Two hydraulic cylinders turn a ceiling turntable that carries a pair of robot arms. Needed is the tube in which the piston runs.

- The piston is 26 mm long for a 45 mm bore, with a polyurethane seal that must enter undamaged. Stroke is 300 mm, ended by the faces at either end.
- Cap and head have equal sockets 28 mm deep; the head's is measured from a 1.5 mm shim on its floor. From there, each has a 52 mm sealing bore for 9 mm, then a 4 mm relief, then an M56×1.5 thread to the mouth.
- Oil must not pass the joints.
- The pressure difference across the piston is limited to 50 bar, but both sides may stand at the supply's 210 bar, and heat can raise them to 230 bar while the oil is locked in. Over the 52 mm sealing bore that loads each thread with 49 kN.
- Dust and hosing down.
- Two cylinders a machine, 20 a year.

Stroke plus piston gives the length, 326 mm. I start from drawn S355 tube of 57 × 45 mm, so that only the ends need turning and the bore only honing.

Each end has a 51.9 mm nose that slides into the sealing bore and carries a 2 mm O-ring in a groove 2.8 mm wide. Behind it come 16 mm of M56×1.5, of which 14 engage, and a 4 mm relief groove so that the thread can run out. The bore opens at 20° over 3 mm, which lets the piston seal slip in.

Hoop stress decides whether so much may be cut away. It is highest in the nose behind the O-ring, where 3.45 mm of wall is left: 23 × (25.95² + 22.5²) / (25.95² − 22.5²) = 162 MPa, against a yield of 355. In the relief groove it is 133 MPa, with 55 MPa along the tube, which carries only the pressure on the 45 mm bore, 37 kN. Nickel plating keeps the outside from rusting.

The model, in build123d:

```python
"""Slew cylinder barrel."""

import math
from types import SimpleNamespace as Sizes
from build123d import *

PILOT_PLAY = 0.1
SMALL_CYLINDER = Sizes(name="Small", bore=45, tube=57, thread=56, nose=52, rod=25, stud=16, stud_l=24, pin=25, bush=28, eye_r=24, eye_w=30, cap_eye_w=30,
                       cap_eye_r=24, neck=30, floor=54, block=64, lug=55, cap_lug=48, piston=26, stroke=194, stop=0, spare=25, piston_seal=(3.2, 3.75), relief_r=0)
SLEW_CYLINDER = Sizes(**{**vars(SMALL_CYLINDER), "stroke": 300, "spare": 95})
SOCKET_L = 28
NOSE_L = 10
RELIEF = 4
RELIEF_DEPTH = 1.2  # of the groove behind each thread; relief_r is the radius of its roots, which are drawn sharp here
PISTON_LEAD = (1.1, 3)
TUBE_CORD_AT = 2.5
TUBE_CORD_W = 2.8
TUBE_CORD_DEPTH = 1.5


def outline(*corners):
    """A face through corners (u, v) and rounded corners (u, v, radius), anticlockwise. A fourth value is the radius of an arc about (u, v)."""
    rows = [(*c, 0, 0)[:4] for c in corners]
    headings = [math.atan2(b[1] - a[1], b[0] - a[0]) - math.asin((b[3] - a[3]) / math.dist(a[:2], b[:2])) for a, b in zip(rows, rows[1:] + rows[:1])]
    turns = []
    for k, (u, v, radius, about) in enumerate(rows):
        come, go = (Vector(math.cos(h), math.sin(h)) for h in (headings[k - 1], headings[k]))
        back = radius * abs(math.tan((headings[k] - headings[k - 1]) / 2)) if radius else 0
        turns.append((Vector(u, v) - come * back + Vector(come.Y, -come.X) * about, Vector(u, v) + go * back + Vector(go.Y, -go.X) * about, come))
    with BuildSketch() as face:
        with BuildLine():
            for (start, end, come), (onward, _, _) in zip(turns, turns[1:] + turns[:1]):
                if (end - start).length > 1e-6:
                    TangentArc(start, end, tangent=come)
                if (onward - end).length > 1e-6:
                    Line(end, onward)
        make_face()
    return face.sketch


def filleted(r, z, radius):
    """In a half section: a rounded corner."""
    return r, z, 0, radius


def half_section(*profile):
    """The face through (r, z), (r, z, chamfer) and filleted corners that a round piece is revolved from."""
    points = []
    for k, row in enumerate(profile):
        here, beside = Vector(row[:2]), (profile[k - 1], profile[(k + 1) % len(profile)])
        points += [tuple(here + (Vector(p[:2]) - here).normalized() * row[2])[:2] for p in beside] if len(row) == 3 else [(*row[:2], *row[3:])]
    return Plane.XZ * outline(*points)


def turned(*profile, mode=Mode.ADD):
    revolve(half_section(*profile).faces(), Axis.Z, mode=mode)


def groove(r, floor, start, width):
    return [(r, start), (floor, start), (floor, start + width), (r, start + width)]


def barrel_length(c):
    return c.stroke + c.stop + c.piston


c = SLEW_CYLINDER

length, nose = barrel_length(c), (c.nose - PILOT_PLAY) / 2
end = [(c.bore / 2, PISTON_LEAD[1]), (c.bore / 2 + PISTON_LEAD[0], 0), (nose, 0, 0.3),
       *groove(nose, c.nose / 2 - TUBE_CORD_DEPTH, TUBE_CORD_AT, TUBE_CORD_W), (nose, NOSE_L + 1), (c.thread / 2, NOSE_L + 1, 1),
       (c.thread / 2, SOCKET_L - 1), *[filleted(c.thread / 2 - RELIEF_DEPTH, SOCKET_L - 1 + z, c.relief_r) for z in (0, RELIEF)],
       (c.tube / 2, SOCKET_L - 1 + RELIEF)]
with BuildPart() as tube:
    turned(*end, *[(p[0], length - p[1], *p[2:]) for p in end[::-1]])

result = tube.part
```
